A closed gripper has to go on and off a robot's flange without being opened. This part stays on the flange. The end face of the flange's spigot, Ø63 and 3 mm high, is the datum; in it are four M6 threads on Ø50 at 45°, and a Ø6 dowel at 0°, radius 25, standing 6 mm out. Below it, the gripper's body has a Ø62 bore from 5 to 12.96 mm and a Ø66.6 groove from there to 15.96. Two gaps, 60° wide or more, lead through the bore into the groove; in the working position they lie at 90° and 270°. From 180°, 9.5 mm down, the body admits a Ø5 pin and, 8 mm to each side, an M4 screw. Twist reaches 36 N m and bending 7 N m. 1,000 are made yearly.

The body's gaps and groove call for two lugs that enter at the gaps and lock after a quarter turn. I turn the whole form from 6061-T6: a Ø75 disc, a Ø61.96 neck and a Ø66 collar. The mill then cuts the collar down to two lugs, about 50° wide, at 0° and 180°. Black anodising finishes it.

The lugs' upper faces lie at 13 mm, so the body hangs with 0.04 mm of play, which the two M4 screws take up. The pin carries the twist: 36 N m at 31 mm is 1,160 N, or about 92 MPa of shear in a Ø5 pin that an M3 pulling thread hollows there.

A recess of Ø63.02 centres the disc on the spigot, so the flange's dowel enters a radial slot and only clocks it. The M6 heads are sunk 8 mm from below, out of the gripper's way, with 7.5 mm of metal under them.

CAD program (FreeCAD, mm):

```python
"""Gripper adapter. Stays on the flange. The closed gripper is pushed over its two lugs and given a quarter turn, and then hangs on them;
a pin takes the torque and two screws take up the play, all three from outside."""

import math
import FreeCAD as App
import Part
from FreeCAD import Vector

SLIP = 0.04
LEAD_IN = 0.5
DOWEL_PLAY, DOWEL_TRAVEL = 0.02, 1  # where a pilot or a first dowel centres a piece, the dowel that clocks it enters a slot: this much wider, and longer toward that centre
PITCH = {2: 0.4, 2.5: 0.45, 3: 0.5, 4: 0.7, 5: 0.8, 6: 1, 12: 1, 20: 1}
CLEAR = {2: 2.4, 2.5: 2.9, 3: 3.4, 4: 4.5, 5: 5.5, 6: 6.6}
CAP_HEAD = {2: 3.8, 2.5: 4.5, 3: 5.5, 4: 7, 5: 8.5, 6: 10}
SPIGOT_D = 63
TOOL_PCD = 50
TOOL_DOWEL = 6
ADAPTER_D, ADAPTER_RIM, ADAPTER_T = 75, 2.5, 5
ADAPTER_BOSS_D = 62
ADAPTER_H = 15.5
ADAPTER_COLLAR = (66, 13)
ADAPTER_SCREW = (8, 9.5)
LUG_SPAN = 60
BAYONET_TURN = 90
LUG_CUTTER = 8
LOCK_PIN = (5, 12)
LUG_PATH_R = (ADAPTER_BOSS_D + LUG_CUTTER) / 2 - 0.1
LUG_FLOOR = 0.5 - ADAPTER_COLLAR[1]

UP = Vector(0, 0, 1)
DOWN = Vector(0, 0, -1)


def polar(r, angle, z=0):
    return Vector(r * math.cos(math.radians(angle)), r * math.sin(math.radians(angle)), z)


def ring_turns(count, first=0):
    return [first + 360 * k / count for k in range(count)]


def chamfered(profile):
    """Corners (diameter, z) of a turned section; a third number chamfers that corner."""
    corners, out = [Vector(c[0] / 2, 0, c[1]) for c in profile], []
    for k, (corner, p) in enumerate(zip(profile, corners)):
        if len(corner) > 2:
            out += [p + (corners[n % len(corners)] - p).normalize() * corner[2] for n in (k - 1, k + 1)]
        else:
            out.append(p)
    return out


def turned(profile):
    points = chamfered(profile)
    section = Part.Face(Part.makePolygon(points + points[:1]))
    return section.revolve(Vector(0, 0, 0), UP, 360)


def annulus(inner, outer, z0, z1):
    return turned([(inner, z0), (outer, z0), (outer, z1), (inner, z1)])


def hole(at, way, d, depth, tap=None, tap_depth=0, head=None):
    """The solid that a drilled hole takes away; depth is to the drill's shoulder, head a counterbore's diameter and depth."""
    mouth = tap or d
    wall = [(head[0], -0.5), head, (mouth, head[1])] if head else [(mouth, -0.5)]
    wall += [(mouth, tap_depth), (d, tap_depth)] if tap else []
    cutter = turned([(0, -0.5), *wall, (d, depth), (0, depth + 0.3 * d)])
    cutter.Placement = App.Placement(at, App.Rotation(UP, way))
    return cutter


def tapped(at, way, size, depth):
    return hole(at, way, round(size - PITCH[size], 2), depth + 2 * PITCH[size], tap=size, tap_depth=depth)


def counterbored(at, way, size, depth, head_depth):
    return hole(at, way, CLEAR[size], depth, head=(math.ceil(2 * CAP_HEAD[size] + 0.9) / 2, head_depth))


def dowel_slot(at, d, depth):
    """The solid that a slot along x takes away, for a dowel of diameter d."""
    r, x = (d + DOWEL_PLAY) / 2, DOWEL_TRAVEL / 2
    a, b = at + Vector(-x, -r, 0), at + Vector(x, -r, 0)
    c, e = at + Vector(x, r, 0), at + Vector(-x, r, 0)
    mouth = Part.Wire([
        Part.LineSegment(a, b).toShape(),
        Part.Arc(b, at + Vector(x + r, 0, 0), c).toShape(),
        Part.LineSegment(c, e).toShape(),
        Part.Arc(e, at + Vector(-x - r, 0, 0), a).toShape(),
    ])
    return Part.Face(mouth).extrude(UP * depth)


def adapter_profile():
    """Before the neck is grooved and the lugs are milled."""
    return [(0, -ADAPTER_H), (ADAPTER_COLLAR[0], -ADAPTER_H, LEAD_IN), (ADAPTER_COLLAR[0], -ADAPTER_T), (ADAPTER_D, -ADAPTER_T, 0.3), (ADAPTER_D, ADAPTER_RIM, 0.3),
            (SPIGOT_D + 0.02, ADAPTER_RIM, LEAD_IN), (SPIGOT_D + 0.02, 0), (0, 0)]


def adapter_holes():
    bolts = [counterbored(polar(TOOL_PCD / 2, a, -ADAPTER_H), UP, 6, ADAPTER_H + 1, 8) for a in ring_turns(4, 45)]
    screws = [tapped(Vector(-ADAPTER_BOSS_D / 2, y, z), Vector(1, 0, 0), 4, 9.5) for y, z in both_sides([ADAPTER_SCREW])]
    return bolts + screws + [hole(Vector(-ADAPTER_BOSS_D / 2, 0, -ADAPTER_SCREW[1]), Vector(1, 0, 0), LOCK_PIN[0], 8.2)]


def adapter_slot():
    """For the tool flange's dowel"""
    return dowel_slot(Vector(TOOL_PCD / 2, 0, -ADAPTER_H), TOOL_DOWEL, ADAPTER_H + 0.5)


def bayonet_slots(r, span, width, z):
    """Two slots along a circle, one on each side."""
    slots = []
    inner, outer = r - width / 2, r + width / 2
    for turn in ring_turns(2, BAYONET_TURN):
        start, end = turn - span / 2, turn + span / 2
        outline = Part.Wire([
            Part.Arc(polar(outer, start, z), polar(outer, turn, z), polar(outer, end, z)).toShape(),
            Part.Arc(polar(outer, end, z), polar(r, end, z) + polar(width / 2, end + 90), polar(inner, end, z)).toShape(),
            Part.Arc(polar(inner, end, z), polar(inner, turn, z), polar(inner, start, z)).toShape(),
            Part.Arc(polar(inner, start, z), polar(r, start, z) + polar(width / 2, start - 90), polar(outer, start, z)).toShape(),
        ])
        slots.append(Part.Face(outline))
    return slots


def both_sides(spots):
    return [(side * y, -z) for y, z in spots for side in (-1, 1)]


adapter = turned(adapter_profile())
adapter = adapter.cut(annulus(ADAPTER_BOSS_D - SLIP, ADAPTER_D, -ADAPTER_COLLAR[1], -ADAPTER_T))
for slot in bayonet_slots(LUG_PATH_R, 180 - LUG_SPAN, LUG_CUTTER, LUG_FLOOR):
    adapter = adapter.cut(slot.extrude(DOWN * ADAPTER_H))
for cutter in adapter_holes():
    adapter = adapter.cut(cutter)
adapter = adapter.cut(adapter_slot())

result = adapter.removeSplitter()
Part.show(result)
```
